This housing forms the chamber of a small oil motor, a vane on a shaft, at 4 MPa. Heights are from its joint with the lower housing.

- Chamber: 22 mm across, roof at 8.5 mm. Rubber-edged vane and stop block enter from below. The floor is a pressed plug: 22.03 mm land from -0.7 to 0.5 mm, then a 22.16 mm body with an O-ring, down to -3.8 mm.
- Lower housing: 40 mm outside, 28 mm socket 3.8 mm deep, six M3 threads on a 35 mm circle.
- Shaft: 9.9 mm with an O-ring at 9.85 mm; above it a bearing, 16 x 5 mm, from 11.5 mm.
- Stop block: two 2 mm dowels, 4.7 mm apart on a line 8.6 mm from the axis, reach 2.05 mm into the roof.
- A flat bracket with a 19.7 mm hole lies on top at 12 mm. Four screw heads, 5.5 x 3 mm, must sit below it.
- A cap on the bracket holds the bearing in. Its 19.6 mm recess goes over the wall round the bearing, and ends at 16.4 mm. The other two screws pass down through cap and bracket.
- Two M3 oil fittings, with 7.5 mm washers, feed either side of the stop block.

300 a year.

Bearing, shaft bore and chamber must share one axis, so this is a turned piece. Aluminium 6061-T6 keeps it light, and clear anodising protects it.

The skirt, chamber and shaft bore are cut in one chucking. The skirt is 27.98 mm across and 3.6 mm long, and centres the lower housing with 0.02 mm play. The mouth is opened to 22.2 mm for the plug, with a ramp at its edge and a second one down to 22 mm. They squeeze the rubber edges in gradually instead of cutting them.

A web at least 2.7 mm thick separates chamber and bearing. The dowel holes are blind, 2.3 mm deep, and stop 0.6 mm short of the bearing's seat, so no oil passes.

The ports are 25 degrees either side of the stop block's centre, on 8.4 mm spot faces. Their drillings stop 1.6 mm short of the chamber, and a 0.8 mm hole goes on. Four screw notches 3.5 mm deep open through the rim and sink the heads below the bracket. The two screws that hold the cap, at 90 and 270 degrees, have only 3.2 mm holes. With notches there too, their 5.5 mm heads would press over a 5.8 mm gap, and bend the cap's rim and the bracket into it.

The part in OpenSCAD (millimetres):

```openscad
// Upper housing. z = 0 lies 9 mm below its joint with the lower housing; the chamber opens downward.

$fn = 96;
eps = 0.01;

LEAD = 0.3;  // lead-in chamfers
CLEARANCE = 3.2;  // holes for M3 screws, ISO 273
TAP_DRILL = 2.5;
RING_GROOVE_W = 1.3;
PORT = 3;
ROTATOR_D = 40;
LOWER_H = 9;
UPPER_H = 12;
HUB_D = 12;
JOURNAL_D = 10;
BEARING_D = 16;
BEARING_W = 5;
BEARING_RELIEF = [13, 0.3];
RING_ROOM = 0.1;
CHAMBER_Z = 9.5;
CHAMBER_D = 22;
CHAMBER_H = 8;
WEB = 3;
SPIGOT_D = 19.5;
// the upper housing's skirt centres it in the lower one
REGISTER_D = 28;
REGISTER_PLAY = 0.02;
REGISTER_Z = 5.4;
// two ramps squeeze the seals into the chamber; the seal plate plugs the bore past both
MOUTH_D = 22.2;
MOUTH_LEAD = [23.2, 1.2];
MOUTH_STEP = 0.3;
PLATE_RING_Z = 7;
DOWEL_SLIP_D = 2.05;
DOWEL_LEAD_D = 2.6;
DOWEL_DEPTH = 2.3;
DOWELS_AT = [[8.6, -2.35], [8.6, 2.35]];
SCREW_R = 17.5;
CAP_SCREWS = [90, 270];
BODY_SCREWS = [30, 150, 210, 330];
NOTCH_W = 5.8;
NOTCH_DEPTH = 3.5;
PORT_ANGLES = [245, 295];
PORT_Z = 13.7;
PORT_FACE = 19.4;
PORT_FACE_D = 8.4;
PORT_TAP = 4.5;
PORT_DRILL = 6.8;
JET_D = 0.8;
ROOF = CHAMBER_Z + CHAMBER_H;
TOP_BEARING_Z = ROOF + WEB;
BRACKET_Z = LOWER_H + UPPER_H;
SPINDLE_TOP = TOP_BEARING_Z + BEARING_W - 0.2;

seat = TOP_BEARING_Z - RING_ROOM;
relief = TOP_BEARING_Z - BEARING_RELIEF[1];
top = SPINDLE_TOP;
skirt = REGISTER_D - REGISTER_PLAY;
step = PLATE_RING_Z + RING_GROOVE_W;

// A turned piece, from [diameter, z] corners.
module turned(points) {
    rotate_extrude()
        polygon([for (p = points) [p[0] / 2, p[1]]]);
}

module screw_holes(angles) {
    for (angle = angles)
        rotate(angle)
            translate([SCREW_R, 0, 0])
                cylinder(d = CLEARANCE, h = 2 * BRACKET_Z);
}

// Counterbores on the screw circle that open through the rim.
module notches(angles) {
    for (angle = angles)
        rotate(angle)
            translate([0, 0, BRACKET_Z - NOTCH_DEPTH])
                linear_extrude(NOTCH_DEPTH + eps)
                    hull()
                        for (x = [SCREW_R, SCREW_R + NOTCH_W])
                            translate([x, 0])
                                circle(d = NOTCH_W);
}

// Where the stop block's dowels enter the chamber's roof.
module dowel_holes() {
    sink = (DOWEL_LEAD_D - DOWEL_SLIP_D) / 2 / tan(118 / 2);
    rotate(-90)
        for (p = DOWELS_AT)
            translate([p[0], p[1], ROOF])
                turned([
                    [0, -eps], [DOWEL_LEAD_D, -eps], [DOWEL_LEAD_D, 0],
                    [DOWEL_SLIP_D, sink], [DOWEL_SLIP_D, DOWEL_DEPTH], [0, DOWEL_DEPTH]
                ]);
}

module bore(d, depth) {
    translate([0, 0, -depth])
        cylinder(d = d, h = depth + eps);
}

// A rotator port, drilled inward from its spot face.
module port(angle) {
    rotate(angle)
        translate([PORT_FACE, 0, PORT_Z])
            rotate([0, 90, 0]) {
                cylinder(d = PORT_FACE_D, h = 2);
                bore(PORT, PORT_TAP);
                bore(TAP_DRILL, PORT_DRILL);
                bore(JET_D, PORT_FACE - HUB_D / 2);
            }
}

difference() {
    turned([
        [skirt - 2 * LEAD, REGISTER_Z],
        [skirt, REGISTER_Z + LEAD],
        [skirt, LOWER_H],
        [ROTATOR_D - 2 * LEAD, LOWER_H],
        [ROTATOR_D, LOWER_H + LEAD],
        [ROTATOR_D, BRACKET_Z - LEAD],
        [ROTATOR_D - 2 * LEAD, BRACKET_Z],
        [SPIGOT_D, BRACKET_Z],
        [SPIGOT_D, top - LEAD],
        [SPIGOT_D - 2 * LEAD, top],
        [BEARING_D + 2 * LEAD, top],
        [BEARING_D, top - LEAD],
        [BEARING_D, seat],
        [BEARING_RELIEF[0], seat],
        [BEARING_RELIEF[0], relief],
        [JOURNAL_D, relief],
        [JOURNAL_D, ROOF + LEAD],
        [JOURNAL_D + 2 * LEAD, ROOF],
        [CHAMBER_D, ROOF],
        [CHAMBER_D, step + MOUTH_STEP],
        [MOUTH_D, step],
        [MOUTH_D, REGISTER_Z + MOUTH_LEAD[1]],
        [MOUTH_LEAD[0], REGISTER_Z]
    ]);
    // no notches at the cap's screws, which clamp cap and bracket onto the metal here
    notches(BODY_SCREWS);
    screw_holes(concat(CAP_SCREWS, BODY_SCREWS));
    dowel_holes();
    for (angle = PORT_ANGLES)
        port(angle);
}
```
